- Closes one open side of a vacuum pump's centre block, over the turning coupling and fan, and turns the fan's air back along the oil box. People work beside it.
- Datum: shaft axis, y up, x sideways.
- Block: side face at x = 84, top face at y = 116, corner between them cut away. M5 threads at y = −79 and 99, midway along the block. The opening runs from y = −67 to 92.
- Ends: adaptor plate and oil box stand 100 mm apart. Both are 85 mm from the axis at the side and 117 mm at the top, with an outer corner radius of 11 mm.
- Top cover's edge: x = 73.5. Skid below: y = −90.
- Fan: tips 75 mm from the axis.
- Load: a hand leaning on the middle, taken as 50 N.
- Rooms of 15 to 35 °C; wiped clean.
- Two per pump, 4,800 a year.

A guard that people can lean on must not reach the fan. I take 1 mm DC01 sheet. Over the 159 mm opening, 50 N bends it by 50 × 159³ / (48 × 210,000 × 99/12) ≈ 2.4 mm, and the fan's tips are 9 mm away.

The blank is laser cut and its top edge rolled through a quarter turn, 10 mm inside and 11 mm outside. That closes the block's cut corner without a second piece and continues the outline of the adaptor and oil box. The roll ends 0.5 mm from the top cover.

The width is 99 mm, which leaves 0.5 mm at each end for coating and position. The lower edge also stops 0.5 mm above the skid.

Two 5.5 mm holes take the M5 screws, one over the block's foot and one over its top beam, where the sheet is backed by metal. The outer edges are broken, since hands touch them, and the whole cover is powder coated.

The model, in build123d:

```python
"""Side cover, drawn lying flat.

x runs up the sheet, with 0 where the roll begins (the brief's y = 106); y runs along the shaft, with 0 midway along the block;
z points in toward the shaft, with 0 on the outer face (the brief's x = 85).
"""

from build123d import *

CUT = Mode.SUBTRACT
ON = (Align.CENTER, Align.CENTER, Align.MIN)
DOWN = (0, -1, 0)
BASE = -90
TOP = 117
CORNER_R = 11
COVER_T = 1
COVER_W = 99
COVER_SCREWS = (-79, 99)
COVER_R = CORNER_R - COVER_T
COVER_FLAT = TOP - CORNER_R - BASE - 0.5


def bent_strip(flat, leg, angle, radius, t, width, holes, hole_d):
    """Sheet that lies on z = 0 up to x = 0 and bends upward from there."""
    with BuildPart() as part:
        with BuildSketch() as blank:
            Rectangle(flat, width, align=(Align.MAX, Align.CENTER))
            fillet(blank.vertices().group_by(Axis.X)[0], 3)
            with Locations(*holes):
                Circle(hole_d / 2, mode=CUT)
        extrude(amount=t)
        revolve(part.faces().sort_by(Axis.X)[-1], Axis((0, 0, radius + t), DOWN), angle)
        if leg:
            with Locations(Pos(0, 0, radius + t) * Rot(0, -angle, 0) * Pos(leg / 2, 0, -radius - t)):
                Box(leg, width, t, align=ON)
    return part.part


SIDE_COVER = dict(flat=COVER_FLAT, leg=0, angle=90, radius=COVER_R, t=COVER_T, width=COVER_W, holes=[(y - TOP + CORNER_R, 0) for y in COVER_SCREWS], hole_d=5.5)

result = bent_strip(**SIDE_COVER)
```
